A crop-spraying drone stands on two bent tube skids. Each needs two soft feet to grip the ground and spare the tube's coating.

Requirements:
- Sits on a powder-coated tube of 22 mm outside diameter, on a straight run at least 80 mm long between bends.
- Goes on from the tube's end, past bends of 50 mm centre-line radius.
- Stays in place without anything added to the tube, and can be replaced in the field.
- Keeps the tube at least 5 mm off hard ground.
- Takes 800 N in a hard landing on two feet.
- Works whichever way it is turned on the tube.
- Sun, mud, fertiliser and pesticide; 0 to 40 °C.
- 2,000 a year.

Since the foot may sit at any angle, it is a plain body of revolution. EPDM stands sun and farm chemicals and grips well. It is pressed in a simple two-part mould, parted round its middle.

The bore is 21.2 mm on a 22 mm tube. That 4 % stretch holds the foot by friction, yet with soapy water it can still be pushed along. The length of 44 mm gives enough grip and leaves 36 mm of the shortest straight run free.

The middle 18 mm is a band 36 mm across, which puts about 7 mm of rubber under the tube, above the 5 mm asked. Toward the ends the outside falls to 29 mm, a wall of just under 4 mm, so that the ends can follow the 50 mm bends on the way. Flattening under 800 N is to be tested.

The model, in CadQuery:

```python
"""Foot."""

import cadquery as cq

LEG_D = 22
FOOT_D = 36
FOOT_L = 44

r, half = FOOT_D / 2, FOOT_L / 2
foot = (
    cq.Workplane("XZ")
    .polyline([
        (LEG_D / 2 - 0.4, -half),
        (r - 3.5, -half),
        (r - 3, -12),
        (r, -9),
        (r, 9),
        (r - 3, 12),
        (r - 3.5, half),
        (LEG_D / 2 - 0.4, half),
    ])
    .close()
    .revolve(360, (0, 0, 0), (0, 1, 0))
)

# outer rims of the end faces, then the edges of the wide band
foot = foot.edges(cq.selectors.RadiusNthSelector(1)).fillet(1)
foot = foot.edges(cq.selectors.RadiusNthSelector(-1)).fillet(1)

result = foot
```
